Needed: 400,000 removable rotor guards a year, four to each toy quadcopter. Measure from the rotor's axis, x pointing outward along the arm, z up from the belly.

- Blades sweep a radius of 70.1 mm; their lowest point is at z = 33 near the root and 37.6 at the tip.
- A wall parallel to the aircraft's side meets the rotor 45 degrees to either side of x. It must touch the guard first. Stay within 80 mm radius.
- The pod offers two level seats of 3.6 mm at x = 7, y = ±8.4, z = 24, each with a 2 mm socket 5 mm long and open below, and a pilot for a level 1.7 mm screw in its tip, at x = 16, z = 17.5.
- The aircraft weighs 132 g and drifts slowly into walls.
- The owner fits it with a screwdriver. Added weight costs flying time.

The wall's two contact points set the rail's length: 97 degrees covers 45 to each side with 3.5 to spare. Its centre line runs at 76.5 mm radius, 5.5 mm clear of the blades on its inner face. The ends curl in, so they don't snag, and come to 4.6 mm.

Three spokes pass under the blades and rise to the rail only near the tips. They stand on edge, about 2 mm wide and up to 5 mm deep, because depth resists upward bending best for its weight. I estimate that the guard touches the blades at 3 N inward but only 0.7 N upward. That suits a drift, not a crash, and needs testing.

Two posts with pegs take the sideways load in the pod's seats. A tab with one screw at the tip keeps them down. An arc joins posts, tab and spokes.

It is moulded in one piece of polypropylene, which flexes and recovers.

The part in CadQuery (millimetres):

```python
"""Guard. Its posts stand in the scoops of a pod's crown with their pegs in the sockets, and one screw holds its tab to the pod's tip. Heights are those in the aircraft."""

import math
import cadquery as cq

BOSS_DRAFT = 1
PIN_DRAFT = 0.6
POD_PLAN = (-20.5, 16.5, 13.2, 2.1, 2.3, 0.58)
GUARD_PEG_AT = (7, 8.4)
GUARD_PEG_D = 2
GUARD_SEAT_Z = 24
GUARD_SCREW_Z = 17.5
GUARD_PEG_L, PEG_PLAY = 5, 0.05
CLEAR_D = 1.9
LEAD_IN = 0.3
GUARD_R, GUARD_Z, GUARD_ARC, GUARD_RAIL, HOOK_R, HOOK_ARC, SPOKE_ANGLE = 76.5, 37, 97, (1.8, 2.8), 7, 32, 42
COLLAR_TIP, COLLAR_Z, COLLAR_W, COLLAR_T, POST_D, TAB_W, TAB_T = 16.7, 28.8, 2.2, 4.2, 3.4, 4.6, 1.5
SPOKE, SPOKE_TANGENTS = [(30, 26.4), (50, 25.8), (67, 29.2)], ((1, 0), (1, 1))
SPOKE_W, SPOKE_DEPTH = (2.1, 1.6), (4.1, 5, 4.6, 3.6, 2.4)  # width at both ends, and depth at even steps: the spokes stand on edge


def slope(degrees):
    return math.tan(math.radians(degrees))


def polar(r, degrees, center=(0, 0)):
    return center[0] + r * math.cos(math.radians(degrees)), center[1] + r * math.sin(math.radians(degrees))


def mix(a, b, t):
    return tuple(p + (q - p) * t for p, q in zip(a, b))


def evenly(rows, count, measure=math.dist):
    """So many rows at even steps along the given ones."""
    run = [0]
    for a, b in zip(rows, rows[1:]):
        run.append(run[-1] + measure(a, b))
    out, k = [], 0
    for i in range(count):
        s = run[-1] * i / (count - 1)
        while k < len(run) - 2 and run[k + 1] < s:
            k += 1
        out.append(mix(rows[k], rows[k + 1], (s - run[k]) / (run[k + 1] - run[k])))
    return out


def cone(bottom, top, z0, z1):
    return cq.Workplane(obj=cq.Solid.makeCone(bottom, top, z1 - z0, cq.Vector(0, 0, z0), cq.Vector(0, 0, 1)))


def post(d, tip, root):
    """A round post along z: d across at its tip, and wider by the draft at its root."""
    radii = (d / 2 + abs(tip - root) * slope(PIN_DRAFT), d / 2)
    return cone(*(radii if tip > root else radii[::-1]), min(tip, root), max(tip, root))


COLLAR_X = (COLLAR_TIP ** 2 - math.hypot(*GUARD_PEG_AT) ** 2) / (2 * (COLLAR_TIP - GUARD_PEG_AT[0]))  # its arc runs from post to post
COLLAR_R = COLLAR_TIP - COLLAR_X


def spoke_line():
    """The middle spoke's centre line, from the collar to the rail. The others follow it round the rotor's axis."""
    return cq.Edge.makeSpline(
        [cq.Vector(r, 0, z) for r, z in ((COLLAR_TIP, COLLAR_Z), *SPOKE, (GUARD_R, GUARD_Z))],
        tangents=[cq.Vector(r, 0, z) for r, z in SPOKE_TANGENTS],
    )


def spoke(start):
    """A spoke along x from this radius: an upright ellipse that is deepest about a quarter of the way out."""
    line, sizes = spoke_line(), evenly(list(enumerate(SPOKE_DEPTH)), 13, lambda a, b: 1)
    places = [(cq.Vector(start, 0, COLLAR_Z), cq.Vector(1, 0, 0))] * (start < COLLAR_TIP - 1)
    places += [(line.positionAt(k / 12), line.tangentAt(k / 12)) for k in range(13)]
    sizes = sizes[:len(places) - 13] + sizes
    sections = []
    for (center, normal), (step, deep) in zip(places, sizes):
        width = SPOKE_W[0] + (SPOKE_W[1] - SPOKE_W[0]) * step / (len(SPOKE_DEPTH) - 1)
        sections.append(cq.Wire.makeEllipse(width / 2, deep / 2, center, normal, cq.Vector(0, 1, 0)))
    return cq.Workplane(obj=cq.Solid.makeLoft(sections))


tab_x, reach = POD_PLAN[1] - 0.4, math.degrees(math.atan2(GUARD_PEG_AT[1], GUARD_PEG_AT[0] - COLLAR_X))

# Collar
middle, outer, inner = (COLLAR_X, 0), COLLAR_R + COLLAR_W / 2, COLLAR_R - COLLAR_W / 2
guard = (
    cq.Workplane("XY", origin=(0, 0, COLLAR_Z))
    .moveTo(*polar(outer, -reach, middle))
    .threePointArc(polar(outer, 0, middle), polar(outer, reach, middle))
    .tangentArcPoint(polar(inner, reach, middle), relative=False)
    .threePointArc(polar(inner, 0, middle), polar(inner, -reach, middle))
    .tangentArcPoint(polar(outer, -reach, middle), relative=False)
    .close()
    .extrude(COLLAR_T / 2, taper=BOSS_DRAFT)
    .mirror("XY", (0, 0, COLLAR_Z), union=True)
)

# Posts and their pegs
peg_tip = GUARD_SEAT_Z - GUARD_PEG_L
peg_d = GUARD_PEG_D - PEG_PLAY - 0.1
posts = (
    post(POST_D, GUARD_SEAT_Z, COLLAR_Z)
    .union(post(POST_D, COLLAR_Z + COLLAR_T / 2 + 0.2, COLLAR_Z))
    .union(post(peg_d, peg_tip, GUARD_SEAT_Z))
    .union(cone(GUARD_PEG_D / 2 - LEAD_IN, peg_d / 2, peg_tip - 2 * LEAD_IN, peg_tip))
)
for side in (1, -1):
    guard = guard.union(posts.translate((GUARD_PEG_AT[0], side * GUARD_PEG_AT[1], 0)))

# Tab and its screw hole
tab_l = COLLAR_Z - (GUARD_SCREW_Z - TAB_W / 2)
less = 2 * tab_l * slope(PIN_DRAFT)
tab = (
    cq.Workplane("XY", origin=(tab_x + TAB_T / 2, 0, COLLAR_Z))
    .rect(TAB_T + 0.2, TAB_W)
    .workplane(offset=-tab_l)
    .rect(TAB_T + 0.2 - less, TAB_W - less)
    .loft(ruled=True)
)
screw_hole = cq.Workplane("YZ", origin=(tab_x - 1, 0, GUARD_SCREW_Z)).circle(CLEAR_D / 2).extrude(TAB_T + 2)
guard = guard.union(tab).cut(screw_hole)

# Rail
end = GUARD_ARC / 2
hook_a, hook_b = polar(GUARD_R - HOOK_R, -end), polar(GUARD_R - HOOK_R, end)
path = (
    cq.Workplane("XY", origin=(0, 0, GUARD_Z))  # its ends curl in
    .moveTo(*polar(HOOK_R, -end - HOOK_ARC, hook_a))
    .threePointArc(polar(HOOK_R, -end - HOOK_ARC / 2, hook_a), polar(GUARD_R, -end))
    .threePointArc((GUARD_R, 0), polar(GUARD_R, end))
    .threePointArc(polar(HOOK_R, end + HOOK_ARC / 2, hook_b), polar(HOOK_R, end + HOOK_ARC, hook_b))
    .wire()
    .val()
)
rail = (
    cq.Workplane(cq.Plane(path.positionAt(0), cq.Vector(0, 0, 1), path.tangentAt(0)))
    .slot2D(GUARD_RAIL[1], GUARD_RAIL[0])
    .sweep(path, transition="transformed")
)
guard = guard.union(rail)

# Spokes
for angle in (-SPOKE_ANGLE, 0, SPOKE_ANGLE):
    x, y = polar(COLLAR_X, angle)
    start = x + math.sqrt(COLLAR_R ** 2 - y ** 2) - 0.4 * bool(angle)
    guard = guard.union(spoke(start).rotate((0, 0, 0), (0, 0, 1), angle))

result = guard
```
